Your part closes one long side of a drip pan and also carries the pan on its runner.

Use the pan's centre line as x = 0 and the underside of the machine's floor as z = 0. The pan's bottom sheet has its top face at z = -29. Its end walls are 340 mm apart inside, and they meet the bottom in bends of 1 mm inside radius. The bottom sheet's edge is at x = 120. The runner is a flat shelf with its top at z = -10, reaching from x = 121 out to an upright web at x = 131. At both ends of the runner the shelf's inner edge flares outward by 5 mm over the last 25 mm, to lead the pan's wall in.

The joint must hold water. With the pan full, each side bears about 13 N, sliding, and the cook enters the pan into its runners by feel. It is washed daily. Make one piece for both sides: 3,000 a year.

Wall and slide can be one angle of 1 mm 304, laser cut and folded once. It is 340 mm long to fit between the end walls, and its lower corners are rounded to 1 mm to follow their bends. That keeps the joint close enough to TIG weld watertight.

The wall stands on the bottom sheet with its outer face at x = 120. At the top it turns outward, and the flange's underside lies at z = -10, on the shelf. The flange ends at x = 130: it overlaps the shelf by 9 mm and stays 1 mm off the web. The 1 mm between wall and shelf also leaves room for the bend's inside radius.

For entry by feel, the flange's outer edge tapers in by 5 mm over the last 25 mm. Both ends have the taper, so the piece is symmetrical and fits the other side when turned round.

CAD program (CadQuery, mm):

```python
"""Pan side."""

import cadquery as cq

T, R = 1, 1  # stainless sheet, inside bend radius
M, B = T / 2, R + T  # to the middle of the sheet; reach of a square bend
LEAD_L, LEAD_IN = 25, 7  # lead-in taper: its length, and its depth plus B
PAN_HALF = 120
PAN_Y = (60, 402)
PAN_DEPTH = 30
PAN_EDGE = 10
RUNNER_DROP = 11

x, z, half = PAN_HALF - M, T + M - RUNNER_DROP, (PAN_Y[1] - PAN_Y[0]) / 2 - T
edge = PAN_HALF + PAN_EDGE

side = (
    cq.Workplane("XZ")
    .moveTo(x - M, T - PAN_DEPTH)
    .lineTo(x - M, z + M - B)
    .tangentArcPoint((B, B))
    .lineTo(edge, z + M)
    .lineTo(edge, z - M)
    .lineTo(x + M + R, z - M)
    .tangentArcPoint((-R, -R))
    .lineTo(x + M, T - PAN_DEPTH)
    .close()
    .extrude(half, both=True)
)
side = side.faces("<Z").edges("|X").fillet(R)

for s in (-1, 1):  # lead-ins
    lead_in = (
        cq.Workplane("XY", origin=(0, 0, z - M))
        .polyline([(edge, s * half), (edge - LEAD_IN + B, s * half), (edge, s * (half - LEAD_L))])
        .close()
        .extrude(T)
    )
    side = side.cut(lead_in)

result = side
```
